This is the rear wall of the gear case on a driven pipe-turning wheel. It holds the shaft's rear bearing and the worm reducer. Positions are from the wheel's axis.

- Bearing unit: two M10 bolts, 99 mm apart, level with the axis, through 11.5 mm holes in the unit. Estimated load 5.6 kN.
- The wheel's shaft goes in from behind with its key, which sweeps 54 mm.
- Reducer: 79.95 mm pilot, centred 85.5 mm below the axis; four M10 bolts on 124 x 72 mm; flange 152 x 100 mm. This distance sets the gear mesh, with 0.3 mm of backlash.
- The reducer's pinion, 63 mm over its teeth, must come out with it.
- The reducer, with all that hangs on it, weighs about 33 kg and gives 113 N m.
- Two side plates, 8 mm thick and 160 mm apart outside, meet the front face.
- A 12 mm thick runner, 41 to 53 mm below the axis, is welded to the front face too, by a tip 4 mm wide against each side plate's inner face.
- The wheel gear, 114 mm pitch diameter, runs 2 mm in front and needs greasing from outside.
- Pipe may touch only the 152 mm tread, on which it bears 30° from the upright.
- 300 a year.

Bearing and reducer share one plate, so no joint between plates adds to the error in the 85.5 mm between the gears. The bearing unit's holes still let it sit 0.75 mm high or low on its bolts, and gears 0.41 mm too close have no backlash left. The unit is therefore shifted until the gears have their 0.3 mm, and only then bolted tight. The plate is 10 mm S355, which gives the M10 threads their full diameter in depth.

The outline is laser cut and the reducer's pilot hole then bored to 80 H8. The reducer's threads come within 5 mm of the side plates' inner faces, and the upper two within 1 mm of the runner's tips, where welding could pull them. All threads are therefore tapped after welding, in a jig located in the pilot hole. The tips are welded only above and below, clear of the threads. As the runner widens away from the plate, the upper two threads need a tap with a short lead, stopped 3 mm past the front face.

That hole also lets the 63 mm pinion out with the reducer. The shaft's hole is 56 mm, 1 mm clear of the key all round. Between the two holes 17.5 mm of plate remains.

An M6 hole for a grease nipple, 38 mm across and 42 mm up, lies 56.6 mm from the axis, right at the gear's teeth. The plate runs down to 160 mm, so it backs the whole reducer flange. The roof's upper rounded corners are about 69 mm from the axis, nearly 7 mm inside the tread. Its lower ones are 80 mm out, 4 mm beyond the tread, but almost level with the axis. Toward a pipe bearing 30° from the upright they reach only 45 mm of the tread's 76, so it clears them.

The part in build123d (millimetres):

```python
"""Reducer plate."""

from build123d import *

THICK_PLATE = 10
NIPPLE_D = 6
CARRIER_L = 160
CASE_TOP = 64
CASE_FLAT = 29
CASE_EAVE = 4
CASE_R = 6
PLATE_LOW, GREASE_AT = -160, (38, 42)  # the reducer plate's lower edge; its nipple greases the wheel gear's teeth
UNIT_BOLTS = 99
DRIVE_BOLT = 10
SHAFT_HOLE = 56
MODULE = 3
PINION_TEETH = 19
GEAR_TEETH = 38
GEAR_CENTRES = MODULE * (PINION_TEETH + GEAR_TEETH) / 2
REDUCER_BOLTS = (124, 72)
REDUCER_PILOT = 80  # the pinion passes its hole, and so comes off with the reducer
SIDES = (-1, 1)


def mirrored(half):
    """An outline from its right half."""
    return [*half, *[(-x, y) for x, y in reversed(half)]]


def grid(across, along):
    return [(i * across / 2, j * along / 2) for i in SIDES for j in SIDES]


CASE_ROOF = [(CARRIER_L / 2, CASE_EAVE + 1), (CASE_FLAT - 1, CASE_TOP)]
UNIT_HOLES = [(s * UNIT_BOLTS / 2, 0) for s in SIDES]
REDUCER_HOLES = [(x, y - GEAR_CENTRES) for x, y in grid(*REDUCER_BOLTS)]

with BuildPart() as plate:
    with BuildSketch() as outline:
        Polygon(*mirrored([(CARRIER_L / 2, PLATE_LOW), *CASE_ROOF]), align=None)
        fillet(outline.vertices(), CASE_R)
        Circle(SHAFT_HOLE / 2, mode=Mode.SUBTRACT)
        with Locations((0, -GEAR_CENTRES)):
            Circle(REDUCER_PILOT / 2, mode=Mode.SUBTRACT)
        with Locations(GREASE_AT):  # M6
            Circle(NIPPLE_D / 2, mode=Mode.SUBTRACT)
        with Locations(*UNIT_HOLES, *REDUCER_HOLES):  # M10
            Circle(DRIVE_BOLT / 2, mode=Mode.SUBTRACT)
    extrude(amount=THICK_PLATE / 2, both=True)

result = plate.part
```
